Each side of a self-driving vehicle's welded steel chassis needs a lengthwise member that joins the floor structure to the posts above and takes the push of two levelling jacks. Measured from mid-length, rear positive, it rests on feet 40 mm long at -501, -275, 125, 345 and 501 mm, and carries 40 mm square posts at -501, -275, 345 and 501. Jack pads 46 mm square are welded under it at -420 and 565, and the worst jack pushes up with about 3 kN; a drive wheel turns below it between the feet at 125 and 345. An equipment plate is held on top by M4 screws at -15 and 295. There is 50 mm of width behind the side cover. We need 120 a year, for dry indoor use.

The worst load is at the rear, where the jack pushes 64 mm beyond the middle of the last foot: 3,000 × 0.064 = 192 N m. A 40 x 40 x 2 box tube has a section modulus of 3,470 mm³, so it sees about 55 MPa, well within S235. The same 40 mm matches the posts, whose walls then stand over the rail's walls.

It is sawn from stock tube in mild steel, since it is welded to its feet, posts and jack pads. The length is 1,114 mm. The front end is flush with the first post at -521, and the rear end runs to 593, which is 5 mm past the jack pad and leaves room for its weld.

A 2 mm wall is too thin to tap for M4, so the top wall has two 6 mm holes for blind rivet nuts, set after coating.

CAD program (build123d, mm):

```python
"""Rail."""

from types import SimpleNamespace as Sizes
from build123d import *

def both_sides(points):
    return [(side * x, y) for x, y in points for side in (1, -1)]


HALF = 315
SKIN = 1.5
INSIDE = HALF - SKIN
PANEL_SCREW_Y = 501
BOX = 40
BOX_WALL = 2
RIVET_NUT = {4: Sizes(hole=6, head=9, proud=1, depth=10, thread=4.5, neck=4.7, grams=1.4),
             6: Sizes(hole=9, head=13, proud=1.5, depth=14, thread=6.5, neck=7.2, grams=4.3)}
CHASSIS_HALF = INSIDE - RIVET_NUT[4].proud
RAIL_X = CHASSIS_HALF - BOX / 2
RAIL_END = PANEL_SCREW_Y + BOX / 2
JACK_YS = (-420, 565)
JACK_HEAD = 44
JACK_NOTCH = JACK_HEAD / 2 + 2
CONTROL_Y = 140
CONTROL_SCREWS = both_sides([(RAIL_X, -155), (RAIL_X, 155)])
CUT = Mode.SUBTRACT


def outline(corners):
    """A face through corners (x, y) or (x, y, radius)."""
    with BuildSketch(mode=Mode.PRIVATE) as sketch:
        Polygon(*[c[:2] for c in corners], align=None)
        for c in corners:
            if len(c) > 2:
                fillet(sketch.vertices().sort_by_distance((c[0], c[1], 0))[0], c[2])
    face = sketch.face()
    return face if face.normal_at().Z > 0 else -face


def turned(corners):
    """A half section (radius, z) revolved about z."""
    with BuildPart(mode=Mode.PRIVATE) as part:
        revolve(Plane.XZ * outline(corners), Axis.Z)
    return part.part


def ring(outer, bore, z0, z1):
    return turned([(bore / 2, z0), (outer / 2, z0), (outer / 2, z1), (bore / 2, z1)])


def at_places(shape, places):
    return [(p if isinstance(p, Location) else Pos(*p)) * shape for p in places]


def bores(places, d, depth):
    """Plain holes, down from each place."""
    return at_places(ring(d, 0, -depth, 0), places)


a = -RAIL_END
b = JACK_YS[1] + JACK_NOTCH + 4
holes = [(CONTROL_Y + y, 0) for x, y in CONTROL_SCREWS if x > 0]
d = RIVET_NUT[4].hole
h = BOX
wall = BOX_WALL

with BuildPart(mode=Mode.PRIVATE) as tube:
    with BuildSketch(Plane.YZ.offset(a)):
        RectangleRounded(BOX, h, 2 * wall)
        RectangleRounded(BOX - 2 * wall, h - 2 * wall, wall, mode=CUT)
    extrude(amount=b - a)
    add(bores([(x, y, h / 2) for x, y in holes], d, wall), mode=CUT)

result = tube.part
```
